A cart's safety bumper is a length of EPDM rubber profile that slides into an aluminium rail, with a contact strip loose in its bore. Both ends need closing, so that nothing slides out and no water or dirt gets in. That makes 400 closures a year.

Datum: the rail's back face, at mid-height; sizes run forward.
- Rail: 11 mm deep, 21 mm high, with a 10.6 mm mouth in front. It is as long as the rubber.
- Rubber: a foot in the rail from 2.5 mm on, a neck through the mouth, and a body from 14 to 62 mm, 28 mm high, with a round nose of 14 mm radius. A 12.8 mm bore lies at 53 mm, and a hollow runs from 18 to 45 mm.
- The strip's lead, 4 mm thick, enters from below through an 8 mm notch that breaks out at the rubber's end.
- The bumper is pressed in at every touch, and the closure must give with it.
- The cart's side lies 17 mm beyond the rail's end.

The closure must bend with the bumper, so it is made of the same EPDM and glued to the rubber's end face. A flat piece 3 mm thick is enough and uses little of the 17 mm beside it.

Its outline follows the rubber's section, 28 mm high with the round nose, and so covers the bore, the hollow and the notch's open end. It then runs on across the mouth and over the rail's end, 62 mm in all. That extra lobe is what locks the bumper: with a cap at each end overlapping the metal, the rubber cannot slide along the rail in either direction.

The cap does not keep water and dirt out of the notch from below: the 4 mm lead leaves a gap of about 2 mm round it in the 8 mm notch, and this leads into the bore. So once the cap is on, the gap is filled 4 mm deep from below with a flexible sealant that bonds to EPDM and to the lead's jacket; common silicone hardly holds on this rubber. The filling gives with the bumper, and it ends short of the bore, which begins over 6 mm up, so the strip stays loose. Only one end of each bumper has a notch, which makes 200 fillings a year.

Flat sheet can be laser cut to this outline with no tool. A moulded plug would need a mould for 400 small pieces a year. The part is the same on both faces, so one shape fits either end.

The model, in build123d:

```python
"""Bumper end cap."""

from functools import cache
from build123d import *

RAIL_D = 11
RAIL_H = 21
RAIL_MOUTH = 10.6
BUMPER_D = 62
BUMPER_H = 28
BUMPER_NECK = 16
END_CAP_T = 3


def bumper_outline():
    r = BUMPER_H / 2
    with BuildSketch() as outline:
        with BuildLine():
            Polyline((BUMPER_D - r, r), (BUMPER_NECK, r), (BUMPER_NECK - 2, r - 4), (BUMPER_NECK - 2, 4 - r), (BUMPER_NECK, -r),
                     (BUMPER_D - r, -r))
            ThreePointArc((BUMPER_D - r, -r), (BUMPER_D, 0), (BUMPER_D - r, r))
        make_face()
    return outline.sketch


@cache
def make_bumper_end_cap():
    """It covers the rail's end too, and so keeps the profile from sliding. Sealant closes the lead's notch from below."""
    outline = bumper_outline()
    with BuildPart() as cap:
        with BuildSketch():
            add(outline)
            RectangleRounded(RAIL_D, RAIL_H, 1, align=(Align.MIN, Align.CENTER))
            Rectangle(BUMPER_NECK, RAIL_MOUTH, align=(Align.MIN, Align.CENTER))
        extrude(amount=END_CAP_T)
    return cap.part


result = make_bumper_end_cap()
```
